When the mower backs into its station, two sprung contacts touch its tail, 32 mm apart. You are designing the mower's side of one of them.

The datum is the outer face of the tail wall. There is a flat seat 11 mm across, with a 5.3 mm hole through 4.3 mm of plastic. Inside, the charging lead ends in a ring terminal for M5, about 1 mm thick, which must be held tight for years. There is ample room behind it. The piece is bedded in sealant on its seat, which keeps rain out of the hole.

It carries 7 A at 25.2 V. The station's contact rubs on it at every docking, in rain, dew and fertiliser dust. Yearly need: 200,000.

One piece can be both the contact face and the bolt that holds the lead, so no joint lies in the current's way except the terminal. It is a stud with a flat head.

Brass C260 conducts well and is soft enough to be headed cold, which suits 200,000 a year: the head is upset from wire, a socket for a key punched into the other end and the M5 thread rolled. Nickel plating keeps the face from tarnishing. Cold work leaves stresses in the brass, which can then crack in the ammonia of fertiliser, so the studs are stress-relieved for an hour at 260 °C before plating.

The head is 9.2 mm across, inside the 11 mm seat, and stands out 1.5 mm. Its edge is bevelled, so the sprung contact slides onto it. Between the two heads 22.8 mm of plastic remains. The shank is 16 mm long. At 7 A the thread's core carries about 0.55 A/mm², so it stays cool.

That length leaves room for two nuts. A lock nut alone would press the terminal against plastic, which creeps, so the joint would slacken over the years and could run hot. So a thin brass M5 nut, 2.7 mm high, goes on against the wall first, with the terminal between it and the lock nut, metal on metal. 4.3 mm of wall, 2.7 mm of thin nut, 1 mm of terminal and up to 6.8 mm for the lock nut make 14.8 mm, so the shank ends 1.2 mm or more beyond the lock nut. A 12 mm shank could end 2.8 mm below its top, short of the ring that locks it.

The head is round and smooth and the hole is round, so neither keeps the stud from turning while the lock nut drags on its thread. The shank's end therefore has a hexagon socket, 2.5 mm across flats and 3 mm deep, for a key that holds it, while a thin spanner holds the first nut. The socket begins 13 mm from the seat, beyond the terminal, so the current has the whole core.

The part in build123d (millimetres):

```python
"""Charging contact."""

from functools import cache
from math import atan2, copysign, cos, tan
from build123d import *

def edges_of(corners, by=0.0, z=0.0):
    """Lines and corner arcs of an outline that is grown by `by`."""
    p = [Vector(c[0], c[1], z) for c in corners]
    hand = copysign(1, sum(a.cross(b).Z for a, b in zip(p, p[1:] + p[:1])))
    bends = []
    for k, corner in enumerate(corners):
        come, go = (p[k] - p[k - 1]).normalized(), (p[(k + 1) % len(p)] - p[k]).normalized()
        turn = atan2(come.cross(go).Z, come.dot(go))
        out = Vector(come.Y + go.Y, -come.X - go.X).normalized() * hand
        tip = p[k] + out * (by / cos(turn / 2))
        radius = max(corner[2] + by * copysign(1, turn * hand), 0.3) if len(corner) > 2 and corner[2] else 0
        run = radius * abs(tan(turn / 2))
        bends.append((tip - come * run, tip - out * copysign(radius / cos(turn / 2) - radius, turn * hand), tip + go * run, radius))
    edges = []
    for (start, middle, end, radius), following in zip(bends, bends[1:] + bends[:1]):
        edges += [Edge.make_three_point_arc(start, middle, end)] if radius else []
        edges.append(Edge.make_line(end, following[0]))
    return edges


def lathe(profile, by=0.0):
    """An outline of (radius, z) revolved about Z."""
    return Solid.revolve(Plane.XZ * Face(Wire(edges_of(profile, by))), 360, Axis.Z)


STUD = [(0, -1.5), (4.2, -1.5), (4.6, -1), (4.6, 0), (2.5, 0), (2.5, 15.5), (2, 16), (0, 16)]  # M5; takes a thin nut, the terminal and a lock nut
STUD_KEY = 2.5, 13  # across the flats and floor of the socket in the shank's end, by which a key holds the stud


@cache
def make_charging_contact():
    across, floor = STUD_KEY
    with BuildPart() as stud:
        add(lathe(STUD))
        with BuildSketch(Plane.XY.offset(floor)):
            RegularPolygon(across / 2, 6, major_radius=False)
        extrude(amount=STUD[-1][1] - floor, mode=Mode.SUBTRACT)
    return stud.part


result = make_charging_contact()
```
